Between the piston of a small air cylinder and the lift plate above it, a rod must carry 79 N of push and 59 N of pull, and run through a 6.04 mm bush and an O-ring 6 × 1.5 mm in an 8.6 mm groove. From the piston's top face, which has an M4 thread 7 mm deep, the plate's underside is at 40 mm, with a loose 0.8 mm washer beneath it; a collar that floats sideways in the plate is drawn onto the rod by an M3 screw, which reaches 8.2 mm below the washer. The gland with bush and seal takes up 16 to 27 mm when the lift is down and 1 to 12 mm when it is up, with the seal's groove starting 1.5 mm above the gland's underside, and must be slipped on from the piston's end; 300 rods are needed a year.

The rod has to slide in a seal, fill the space up to the washer, and let the gland pass over its lower end unharmed.

- **Making:** turned from 303 stainless bar, ground to 5.964 mm and chromed 0.01 mm a side. The finished 5.984 mm leaves 0.056 mm of play in the bush.
- **Length:** 40 - 0.8 = 39.2 mm above the piston.
- **Lower end:** an M4 stud, 6 mm long, with a relief that lets the shoulder seat. Pull on the 3 mm relief gives 59 / 7.1 = 8 MPa.
- **Taper:** the rod grows from 5.2 mm to full size over 1.5 mm. The fitted O-ring is 8.6 - 3 = 5.6 mm inside, so it rides up the taper and isn't cut. At full lift the taper still ends 1 mm below the seal's groove.
- **Spanner flats:** 5 mm across, 31.2 to 36.2 mm up. They stay above the gland and never touch the seal.
- **Upper end:** an M3 thread 9.5 mm deep.

The part in build123d (millimetres):

```python
"""Piston rod."""

from build123d import *

UP = (0, 0, 1)
DOWN = (0, 0, -1)
SIDES = (-1, 1)
PITCH = {2: 0.4, 2.5: 0.45, 3: 0.5, 4: 0.7, 5: 0.8}
FOOT_Z = 13
FOOT_T = 8
COLUMN_Z, COLUMN_H = FOOT_Z + FOOT_T, 66
CYL_FLOOR = 5
BUMPER = (7, 11, 1)
PISTON_H = 21
PISTON_Z = COLUMN_Z + CYL_FLOOR + BUMPER[2]
ROD_D = 6
ROD_FIT, ROD_CHROME = 0.016, 0.01  # off the diameter to the middle of f7, and the plating a side
ROD_GROUND = ROD_D - ROD_FIT - 2 * ROD_CHROME
ROD_STUD, ROD_RELIEF, ROD_TAPER = 6, 1.5, (5.2, 1.5)  # M4; the gland goes on over the taper at this end
ROD_FLATS, ROD_FLATS_AT = 5, (3, 8)  # across, and from the rod's end
LIFT_Z = COLUMN_Z + COLUMN_H + 1
FLOAT_WASHER = (3.2, 9, 0.8)  # ISO 7093, between rod and plate


def at(point, way=UP, across=None):
    """The place at point whose Z points along way."""
    return Plane(origin=point, x_dir=across, z_dir=way).location


def turned(*steps):
    """Half section of a turned shape, from (diameter, height) corners."""
    return Face(Wire.make_polygon([(d / 2, 0, z) for d, z in steps]))


def sink(points, way, *steps):
    """Cuts a round hole of (diameter, depth) corners at each point, going in along way."""
    floor = [(0, steps[-1][1])] if steps[-1][0] else []
    cutter = Solid.revolve(turned((0, 0), *steps, *floor), 360, Axis.Z)
    add([cutter.moved(at(point, way)) for point in points], mode=Mode.SUBTRACT)


def tap(points, way, m, depth):
    """A blind thread, drilled three pitches deeper."""
    core, deep = m - PITCH[m], depth + 3 * PITCH[m]
    sink(points, way, (m, 0), (m, depth), (core, depth), (core, deep), (0, deep + 0.3 * core))


def block(xs, ys, zs, mode=Mode.ADD):
    with Locations((sum(xs) / 2, sum(ys) / 2, sum(zs) / 2)):
        Box(abs(xs[1] - xs[0]), abs(ys[1] - ys[0]), abs(zs[1] - zs[0]), mode=mode)


def about(size):
    return -size / 2, size / 2


def shank(m, length):
    return (0, -length), (0.77 * m, -length), (m, 0.12 * m - length)


length, (shoulder, taper) = LIFT_Z - FLOAT_WASHER[2] - PISTON_Z - PISTON_H, ROD_TAPER
with BuildPart() as rod:
    revolve(turned(*shank(4, ROD_STUD), (4, -ROD_RELIEF), (3, -ROD_RELIEF), (3, 0), (shoulder, 0),
                   (ROD_GROUND, taper), (ROD_GROUND, length - 0.2), (ROD_GROUND - 0.4, length), (0, length)), Axis.Z)
    for s in SIDES:  # spanner flats, which never pass the seal
        block(about(ROD_D), (s * ROD_FLATS / 2, s * ROD_D), [length - z for z in ROD_FLATS_AT], Mode.SUBTRACT)
    tap([(0, 0, length)], DOWN, 3, 9.5)

result = rod.part
```
